The upper bearing of a rotor that swings 90° in a crane's locking unit. Datum: the steel face it seats against, at the top of the housing's bore; heights run downward.

- Housing bore: 258 mm. A slot for a lever begins at 28.5 mm and must stay clear.
- Rotor: journal 247.7 mm in diameter, its top face at 5.5 mm. The bearing must also limit the rotor's upward movement to 0.5 mm.
- Two grease nipples in the housing, at 11.5 mm, on opposite sides. Grease must reach the whole journal.
- Side load: up to 4 kN at the lever, slow and intermittent.
- Water and dirt can enter by the slot.
- 150 pieces a year.

Slow swings, wet grease and dirt suit plain bronze better than rolling bearings. The bush is turned from cast phosphor bronze tube, with outside and bore in one chucking.

It is 24.5 mm long, which stops 4 mm short of the slot. A lip at the top, 5 mm thick and open to 232 mm, faces the rotor's end and leaves the 0.5 mm of play. The bore is 248 mm. Even if the whole 4 kN fell on this bearing, the pressure would be only about 1.2 MPa.

Grease arrives at two points, so a groove 6 mm wide runs round the outside at 11.5 mm. Six 4 mm holes lead from it to a second groove in the bore. Both are 1 mm deep, which leaves 2.85 mm of wall between them.

CAD program (CadQuery, mm):

```python
"""Radial bush."""

import cadquery as cq

COLLAR_BORE = 258
COLLAR_TOP = 160
NIPPLE_Z = 131
CAP_SPIGOT = 17.5  # from COLLAR_TOP down to the face that the bush seats against
ROTOR_D = 248
BEARING_D, BEARING_LIP_D, BEARING_LIP = COLLAR_BORE - 0.3, 232, 5
BUSH_L = 24.5
BUSH_TOP = COLLAR_TOP - CAP_SPIGOT
BUSH_FEED_Z, BUSH_FEED_ANGLES = BUSH_TOP - NIPPLE_Z, range(0, 360, 60)
BUSH_FEED_D, BUSH_FEED_DEPTH = 4, 7
BUSH_GROOVES = [(BEARING_D - 2, BUSH_FEED_Z - 3, 6), (ROTOR_D + 2, BUSH_FEED_Z - 2, 4)]  # root, z, width


def half_section(outside, inside):
    """The section that is revolved: both lists give (diameter, z) from the lower end up."""
    points = [(d / 2, z) for d, z in outside + inside[::-1]]
    return cq.Workplane("XZ").polyline(points).close()


def bearing_profiles(length):
    """Outside and inside of a bronze ring with a thrust lip at z = 0."""
    return ([(BEARING_D - 1.6, 0), (BEARING_D, 0.8), (BEARING_D, length - 0.8), (BEARING_D - 1.6, length)],
            [(BEARING_LIP_D + 1, 0), (BEARING_LIP_D, 0.5), (BEARING_LIP_D, BEARING_LIP), (ROTOR_D, BEARING_LIP), (ROTOR_D, length - 1), (ROTOR_D + 2, length)])


(outer_root, outer_z, outer_width), (inner_root, inner_z, inner_width) = BUSH_GROOVES
outer_groove = (
    cq.Workplane("XY", origin=(0, 0, outer_z))
    .circle(COLLAR_BORE / 2)
    .circle(outer_root / 2)
    .extrude(outer_width)
)
inner_groove = cq.Workplane("XY", origin=(0, 0, inner_z)).circle(inner_root / 2).extrude(inner_width)

part = (
    half_section(*bearing_profiles(BUSH_L))
    .revolve(360, (0, 0, 0), (0, 1, 0))
    .cut(outer_groove)
    .cut(inner_groove)
)

# feed holes, from the outside into the bore
feed = (
    cq.Workplane(cq.Plane(origin=(0, BEARING_D / 2, BUSH_FEED_Z), xDir=(0, 0, 1), normal=(0, 1, 0)))
    .circle(BUSH_FEED_D / 2)
    .extrude(-BUSH_FEED_DEPTH)
)
for angle in BUSH_FEED_ANGLES:
    part = part.cut(feed.rotate((0, 0, 0), (0, 0, 1), -angle))

result = part
```
